A lifter's stabiliser leg has to move two ways at its root. It swings 90 degrees about an upright M12 bolt, and when folded it may rise by 4 degrees so that its castor rides over a sill. This part sits inside the leg and links the two movements.

The leg is a 40 × 40 × 3 square tube. A 20 mm cross hole runs level through both side walls, and the bolt passes through the middle of that hole, square to it. Slots in the tube's top and bottom give the bolt room and take the side forces.

What is left for this part is push along the leg: up to 2.4 kN if the castor catches and the drive stalls. Nothing may stand out of the tube's sides. It lives in road dirt and is rarely greased. 400 a year, two per machine.

Two axes that cross at right angles need only a round bar with a cross hole. The bar is the axis for rising, the hole the one for swinging.

The bar is 19.8 mm in diameter, 0.2 less than the tube's hole, and 40 mm long, so its ends lie flush with the side walls. The cross hole is 12.2 mm, at mid-length, and leaves 3.8 mm of steel at each side.

A stalled drive presses it against two 3 mm walls, of which the chamfers at its ends leave 2.5 mm each to bear: 2,400/(2 × 2.5 × 19.8) = 24 MPa, low for a joint that moves only now and then.

It is turned from C45 and cross-drilled. Chamfers of 0.5 mm at the ends help it into the tube. Tumbling and zinc plating follow, which suits the dirt better than bare steel.

The part in CadQuery (millimetres):

```python
"""Leg knuckle. Turns on the leg's bolt, and the leg rises about it."""

import cadquery as cq

BAR = 40
KNUCKLE_D = 20

r = KNUCKLE_D / 2 - 0.1
bolt_hole = cq.Workplane("XZ").circle(12.2 / 2).extrude(KNUCKLE_D / 2, both=True)

result = (
    cq.Workplane("XY")
    .cylinder(BAR, r)
    .faces("|Z")
    .edges()
    .chamfer(0.5)
    .cut(bolt_hole)
)
```
